This part closes the two ends and the top of a box pedestal that carries a coil spindle and, on its roof, a hold-down arm. Take x from the spindle's axis, y from the pedestal's front face and z from the base.

- Two flat walls close front and rear, with inner faces at y 8 and 470. Both run from x -193 to 920 and up to z 1135, with 16 mm top corners.
- Bulkheads support the roof at x 270 to 276 and 700 to 706.
- The arm's cylinder stands on a lug at x 273, y 288, and pushes or pulls with up to 3 kN. The arm's post covers x 706 to 900, y 153 to 458.
- The end at x -193 needs an access opening of at least 350 x 650 mm. Its cover has eight M6 screws, at y 27, 239 and 451 and z 28, 400 and 772, with none in the centre.
- The roof takes a 40 mm hose grommet at x 480, y 390, and a 22 mm stop button at x 340, y 420.
- 120 pedestals are built a year.

One strip of S235, 462 mm wide, is laser-cut with all its holes and bent twice into an upside-down U. Three separate plates would need two long corner welds, and those would pull the roof out of flat where the post stands.

The plate is 6 mm with a 10 mm inside radius, which gives the 16 mm outside corner of the walls. Six millimetres also holds six turns of M6, so the cover's screws need no nuts inside a closed box.

The roof need not carry the arm by itself. The cylinder's lug stands over one bulkhead. The post has one side next to the other bulkhead and its far side 14 mm from the shell's end.

The access opening is 370 x 680 mm with 30 mm corners. It leaves 24 mm of plate between its upright edges and the nearest screw holes, for the cover to lie on.

The roof's holes are 40 mm for the grommet and 22.5 mm for the button.

The model, in FreeCAD:

```python
"""Pedestal shell."""

import FreeCAD as App
import Part
from FreeCAD import Vector

BASE_REAR = 850
WALL_Y = 372  # the pedestal's front; this and BASE_REAR are measured from the coil's middle
WALL_T = 8
SHELL_T = 6
SHELL_R = 10
PED_X0, PED_X1, PED_H = -193, 920, 1135
PED_W = BASE_REAR - WALL_Y
PED_COVER_H = 800
PED_COVER_HOLES = [(PED_W / 2 + y, z) for y in (-212, 0, 212) for z in (28, 400, 772) if (y, z) != (0, 400)]
HOSE_OUTLET = (480, 390)  # where the hoses leave the roof
REAR_STOP = (340, 420)  # the stop button on the roof
GROMMET_D = 40
RIGHT = Vector(1, 0, 0)
DOWN = Vector(0, 0, -1)


def rounded_block(x0, x1, height, radius):
    """A block as deep as the shell, with its two top edges along y rounded."""
    block = Part.makeBox(x1 - x0, PED_W - 2 * WALL_T, height, Vector(x0, WALL_T, 0))
    edges = [e for e in block.Edges if e.BoundBox.ZMin > height - 1 and e.BoundBox.YLength > 1]
    return block.makeFillet(radius, edges)


# Bent sheet, open at the bottom, front and back
outside = rounded_block(PED_X0, PED_X1, PED_H, SHELL_R + SHELL_T)
inside = rounded_block(PED_X0 + SHELL_T, PED_X1 - SHELL_T, PED_H - SHELL_T, SHELL_R)
shell = outside.cut(inside)

# Opening behind the cover, and the cover's screw holes
width, height = 370, PED_COVER_H - 120
opening = Part.makeBox(
    SHELL_T, width, height, Vector(PED_X0, (PED_W - width) / 2, (PED_COVER_H - height) / 2)
)
opening = opening.makeFillet(30, [e for e in opening.Edges if e.BoundBox.XLength > 1])
cuts = [opening]
cuts += [Part.makeCylinder(3, SHELL_T, Vector(PED_X0, y, z), RIGHT) for y, z in PED_COVER_HOLES]

# Holes in the top
cuts.append(Part.makeCylinder(GROMMET_D / 2, SHELL_T, Vector(*HOSE_OUTLET, PED_H), DOWN))
cuts.append(Part.makeCylinder(22.5 / 2, SHELL_T, Vector(*REAR_STOP, PED_H), DOWN))

result = shell.cut(cuts)
Part.show(result)
```
